Top cover of a small outdoor robot vehicle, 200 a year. Payloads of up to 200 kg stand on it, but their M6 screws pull into nuts in the steel frame 1.5 mm below. The nuts' heads, 13 mm across, fill that gap. Positions are from the deck's middle, x forward, y left.

- Payload nuts: y ±250; x ±30, ±100, ±170, ±240, ±310, ±380. Four more at x -344 and -90, y -100 and 90.
- Frame nuts for holding the deck: x ±457.5; y ±90 and ±220. The frame is welded, so allow for its tolerance; the screw heads are 15 mm across.
- The frame's end tubes: outer faces at x ±470, inside the deck's turned-down ends.
- Side skirts: outer faces at y ±317, top edges 19 mm below the deck's top. Rain must not run in behind them.
- At each end a brow plate is welded on, 17 mm below the top.
- Payload plugs up to 40 mm across must pass down near both ends.
- Rain and daily handling.

Since payload screws reach the frame and the nuts' heads take the weight, the deck only has to bridge between tubes and shed water. I make it from 1.5 mm DC01, laser cut, bent and powder coated white.

The flat is 606 mm wide. Each side falls in a 17 mm bevel to a 9 mm upright lip, whose inner face stands 1.5 mm outside the skirt. The lip ends 26 mm below the top, so it laps the skirt by 7 mm and water drips outside. The folds also stiffen the long edges. The skirts hang on the welded frame, and a 604 mm flat would leave only 0.5 mm a side, too little for its tolerance.

The ends turn down by 17 mm to meet the brow plates, 946 mm apart over the flanges. That clears the frame's end tubes by 1.5 mm at each end, the same as the frame holes. At 944 mm it would be only 0.5 mm, and a welded frame more than 1 mm too long would keep the deck from seating. The brow plates lie level with those tubes, so I ask their designer to set the back edges 1 mm further out, at x ±471.5, flush with the flanges' inner faces, and to leave the front edges where they are.

At each corner the folds leave a slot about 2 mm wide between the end flange and the bevel, where rain would get in behind the skirt. The four corners are welded shut over a copper backing, as the slot is wider than the sheet is thick, and ground flush before coating.

The eight frame holes are 9 mm for M6, which takes up welding tolerance and still hides under 15 mm heads. The payload nuts sit in the same welded frame, and a 7 mm hole would give their screws only 0.5 mm all round, against 1.5 mm here, so some might not start. The payload holes are therefore 9 mm too; a payload's feet cover those it uses, and the 13 mm nut heads still lie behind them all. Two 45 mm ports on the centre line, at x ±398, pass the plugs. Their bare sheet edges could chafe through a payload's leads, so each port gets a push-on edging, at most 2 mm thick, which leaves 41 mm for the 40 mm plugs.

The part in FreeCAD (millimetres):

```python
"""Deck."""

import math
import FreeCAD as App
import Part
from FreeCAD import Vector

SIDES = {1: "left", -1: "right"}
ENDS = (1, -1)  # front, rear
SKIN, SKIN_R = 1.5, 1.5
DECK_X = 473  # the flanges stand 1.5 clear of the welded frame
DECK_Y = 320  # the lips stand 1.5 clear of the skirts
DECK_BEVEL = 17
DECK_LIP = 9
PAYLOAD_Y, PAYLOAD_PITCH, PAYLOAD_FIRST, PAYLOAD_HOLE = 250, 70, 30, 9
PAYLOAD_X = [e * (PAYLOAD_FIRST + PAYLOAD_PITCH * k) for e in ENDS for k in range(6)]
INNER_X, INNER_Y = (-344, -90), (-100, 90)
DECK_SCREW_Y = (-220, -90, 90, 220)
PORT_X, PORT_D = 398, 45
COVERED_HOLE = 9  # under a wafer head; it takes up the welded frame's tolerance
TUBE = 25
FRAME_X = 470
END_X = FRAME_X - TUBE / 2
UP = Vector(0, 0, 1)


def outline(corners):
    """A closed outline in the YZ plane through corners (y, z), or (y, z, radius) where they are rounded."""
    points, turns = [Vector(0, c[0], c[1]) for c in corners], []
    for k, here in enumerate(points):
        radius = corners[k][2] if len(corners[k]) > 2 else 0
        if not radius:
            turns.append([here])
            continue
        back = (points[k - 1] - here).normalize()
        on = (points[(k + 1) % len(points)] - here).normalize()
        half = back.getAngle(on) / 2
        run = radius / math.tan(half)
        middle = here + (back + on).normalize() * (radius / math.sin(half) - radius)
        turns.append([here + back * run, middle, here + on * run])
    edges = []
    for turn, following in zip(turns, turns[1:] + turns[:1]):
        if len(turn) == 3:
            edges.append(Part.Arc(*turn).toShape())
        if (following[0] - turn[-1]).Length > 1e-6:
            edges.append(Part.LineSegment(turn[-1], following[0]).toShape())
    return Part.Face(Part.Wire(edges))


def shifted(path, by):
    """The corners of an open path moved sideways to its right, their radii kept concentric."""
    points, out = [Vector(c[0], c[1], 0) for c in path], []
    ways = [(b - a).normalize() for a, b in zip(points, points[1:])]
    for corner, here, before, after in zip(path, points, ways[:1] + ways, ways + ways[-1:]):
        there = here + (before + after).cross(UP) * (by / (1 + before.dot(after)))
        radius = corner[2] + by * math.copysign(1, before.cross(after).z) if len(corner) > 2 else 0
        out.append((there.x, there.y, max(radius, 0)))
    return out


def section(path, thickness):
    """The corners of bent sheet that lies to the right of path."""
    return list(path) + shifted(path, thickness)[::-1]


def flange(e, half, root, drop):
    """The flange bent down from the sheet's edge at x = e * half; it widens downwards from its root."""
    x, z = e * half, -SKIN - SKIN_R
    edge = Part.makePolygon([
        Vector(x, -root, 0), Vector(x, root, 0),
        Vector(x, root, -SKIN), Vector(x, -root, -SKIN), Vector(x, -root, 0),
    ])
    bend = Part.Face(edge).revolve(Vector(x, 0, z), Vector(0, e, 0), 90)
    x = e * DECK_X
    wide = root + drop + 2
    plate = Part.makePolygon([
        Vector(x, -root, z), Vector(x, root, z),
        Vector(x, wide, z - drop), Vector(x, -wide, z - drop), Vector(x, -root, z),
    ])
    flat = Part.Face(plate).extrude(Vector(-e * SKIN, 0, 0))
    return [bend, flat]


def hole(x, y, diameter):
    """A cutter through the top sheet."""
    return Part.makeCylinder(diameter / 2, 4 * SKIN, Vector(x, y, -2 * SKIN))


bend = SKIN + SKIN_R
flat, half = DECK_Y - DECK_BEVEL, DECK_X - bend
side = [(flat, 0, bend), (DECK_Y, -DECK_BEVEL, bend), (DECK_Y, -DECK_BEVEL - DECK_LIP)]
root, drop = flat - 2, DECK_BEVEL - bend

profile = outline(section([(-c[0], *c[1:]) for c in side[::-1]] + side, SKIN))
deck = profile.translated(Vector(-half, 0, 0)).extrude(Vector(2 * half, 0, 0))

flanges = []
for e in ENDS:  # the slots left at the corners are welded shut and ground flush
    flanges += flange(e, half, root, drop)
deck = deck.multiFuse(flanges).removeSplitter()

# for M6; they too take up the welded frame's tolerance
holes = [hole(x, s * PAYLOAD_Y, PAYLOAD_HOLE) for x in PAYLOAD_X for s in SIDES]
holes += [hole(x, y, PAYLOAD_HOLE) for x in INNER_X for y in INNER_Y]
holes += [hole(e * END_X, y, COVERED_HOLE) for e in ENDS for y in DECK_SCREW_Y]
holes += [hole(e * PORT_X, 0, PORT_D) for e in ENDS]  # each gets a push-on edging, at most 2 thick
deck = deck.cut(holes)

result = deck
Part.show(result)
```
